A kettle's jug needs a watertight bottom that passes 2,200 W from a heater beneath to the water above.

- The jug's wall is 0.5 mm stainless 304. Its bore is 154.7 mm at height 58 above the worktop and narrows upward by 4.3° a side.
- A flat aluminium heat spreader, 112 mm across, is brazed beneath. The face it meets lies at height 61.5.
- Four M3 weld studs with 4.5 mm flanges stand on the same face, three at radius 27 and one at radius 35.
- A lead grommet inside the wall reaches up to height 56; stay above it.
- It carries 17 N of water, at the boil, with scale and household descaler.
- The last of the water should gather over the heater.
- Quantity: 200,000 a year.

The wall is 304, so I use the same steel, 0.5 mm thick: it welds to the wall without a change of metal, resists descaler and lets heat through a short path.

The piece is a shallow cup with its rim turned down. The rim starts at height 58, clear of the grommet, and runs straight for 4.7 mm at the wall's own angle, so it lies against the bore for an all-round weld. A 3 mm radius leads into the floor.

The middle is flat over about 118 mm, which leaves 3 mm round the spreader. It lies 3.5 mm lower than the ring outside it, so the last water collects over the heater, and the sloping step between them stiffens the thin disc.

It is blanked, drawn in one stroke and trimmed. There are no holes, since the studs are welded on.

CAD program (CadQuery, mm):

```python
"""Floor."""

from math import cos, hypot, radians, sin, sqrt
import cadquery as cq

SHEET = 0.5
SHELL_R, SHELL_Z, LEAN = 80, 25, 3.2
SIDE_R = 1855  # the arc of the jug's side, at the floor's height
FLOOR_RIM_Z, FLOOR_STEPS = 58, ((4.7, 0), (3, 85.7), (8, 0), (3, 35), (4.2, 0), (3, -35))


def on_wall(z, off=0):
    """The jug's radius at a height, off from the shell's outside."""
    center_r = SHELL_R - SIDE_R * cos(radians(LEAN))
    center_z = SHELL_Z - SIDE_R * sin(radians(LEAN))
    return center_r + sqrt((SIDE_R + off) ** 2 - (z - center_z) ** 2)


def floor_line(off=0):
    """The (r, z) ends of the floor's straights and tangent arcs, moved off to the right of their way."""
    r, z = on_wall(FLOOR_RIM_Z, -SHEET), FLOOR_RIM_Z
    heading = 180 - sum(turn for _, turn in FLOOR_STEPS)
    points = [(r + off * sin(radians(heading)), z - off * cos(radians(heading)))]
    for size, turn in FLOOR_STEPS:
        length = 2 * size * sin(radians(abs(turn) / 2)) if turn else size
        r += length * cos(radians(heading + turn / 2))
        z += length * sin(radians(heading + turn / 2))
        heading += turn
        points.append((r + off * sin(radians(heading)), z - off * cos(radians(heading))))
    return points


outer, inner = floor_line(), floor_line(-SHEET)

floor = (
    cq.Workplane("XZ")
    .moveTo(*outer[0])
    .lineTo(*outer[1])
    .tangentArcPoint(outer[2], relative=False)
    .lineTo(*outer[3])
    .tangentArcPoint(outer[4], relative=False)
    .lineTo(*outer[5])
    .tangentArcPoint(outer[6], relative=False)
    .lineTo(0, outer[6][1])
    .lineTo(0, inner[6][1])
    .lineTo(*inner[6])
    .tangentArcPoint(inner[5], relative=False)
    .lineTo(*inner[4])
    .tangentArcPoint(inner[3], relative=False)
    .lineTo(*inner[2])
    .tangentArcPoint(inner[1], relative=False)
    .lineTo(*inner[0])
    .close()
    .revolve(360, (0, 0), (0, 1))
)

result = floor
```
